Please design the cap over the rear of a small motor in a robot's tilting wrist. The whole thing swings through a round slot, so the outside is tight.

Heights are from the tilt axis, which crosses the motor's axis at a right angle. The cap sits on a gasket at 46.2 mm, on a round housing 76 mm across with a 56 mm bore. Four M3 threads lie on a 67 mm circle. The motor ends at 60 mm. Its plug socket reaches 26.5 mm from the motor's axis, up to a height of 55 mm.

The slot is a raw casting, 87 to 88 mm in radius about the tilt axis and 80 mm wide. Charged powder is outside and the cap comes off to service the motor. 300 a year.

Everything here is round, so the cap is turned from 6061 bar, drilled and painted. That needs no pattern.

The socket sets the inside: a 27 mm radius clears its 26.5 mm corner. A 3 mm wall makes the outside 30 mm in radius, which still leaves room for the screw heads on the 67 mm circle. The flange is 76 mm across, like the housing, and 5 mm thick so that four screws press the gasket evenly.

The top is at 82 mm. A square corner there would swing at √(30² + 82²) = 87.3 mm and could touch the slot. The corner is therefore cut back to a 20 mm radius at the top, starting 9 mm below it. The farthest point then passes at 84.4 mm, at least 2.6 mm clear.

Painted all over, the cap would have no sure earth: the gasket and the paint under the screw heads would insulate it, so it could charge up in the powder and spark. Before it is painted, a 6 mm circle round each screw hole is therefore masked on top of the flange. That bares the metal under the whole 5.5 mm head, even where the head sits 0.2 mm off centre in its 3.4 mm hole. Screws with bare threads and bare undersides then join the cap to the earthed housing.

CAD program (CadQuery, mm):

```python
"""Tail cap."""

import cadquery as cq

GASKET = 1.2
CLEARANCE = {3: 3.4, 4: 4.5, 5: 5.5, 6: 6.6, 8: 9, 10: 11, 12: 13.5, 16: 18}
HEAD_R = 38
HEAD_TOP = 45
HEAD_BORE = 56
TAIL_R, TAIL_TOP, TAIL_TIP_R, TAIL_CHAMFER, TAIL_WALL, TAIL_FLANGE, TAIL_CIRCLE = 30, 82, 20, 9, 3, 5, 67

TAIL_SEAT = HEAD_TOP + GASKET
TAIL = [
    (HEAD_BORE / 2 - 1, TAIL_SEAT),
    (HEAD_R, TAIL_SEAT),
    (HEAD_R, TAIL_SEAT + TAIL_FLANGE - 1),
    (HEAD_R - 1, TAIL_SEAT + TAIL_FLANGE),
    (TAIL_R, TAIL_SEAT + TAIL_FLANGE),
    (TAIL_R, TAIL_TOP - TAIL_CHAMFER),
    (TAIL_TIP_R, TAIL_TOP),
    (0, TAIL_TOP),
    (0, TAIL_TOP - TAIL_WALL - 1),
    (TAIL_TIP_R - 1, TAIL_TOP - TAIL_WALL - 1),
    (HEAD_BORE / 2 - 1, TAIL_TOP - TAIL_CHAMFER - 2),
]
# Before painting, a 6 mm circle round each hole is masked on top of the flange: the bare metal under the screw heads earths the cap
screws = (
    cq.Workplane("XY", origin=(0, 0, TAIL_SEAT))
    .polarArray(TAIL_CIRCLE / 2, 45, 360, 4)
    .circle(CLEARANCE[3] / 2)
    .extrude(TAIL_FLANGE)
)

part = (
    cq.Workplane("XZ")
    .polyline(TAIL)
    .close()
    .revolve(360, (0, 0, 0), (0, 1, 0))
    .cut(screws)
)

result = part
```
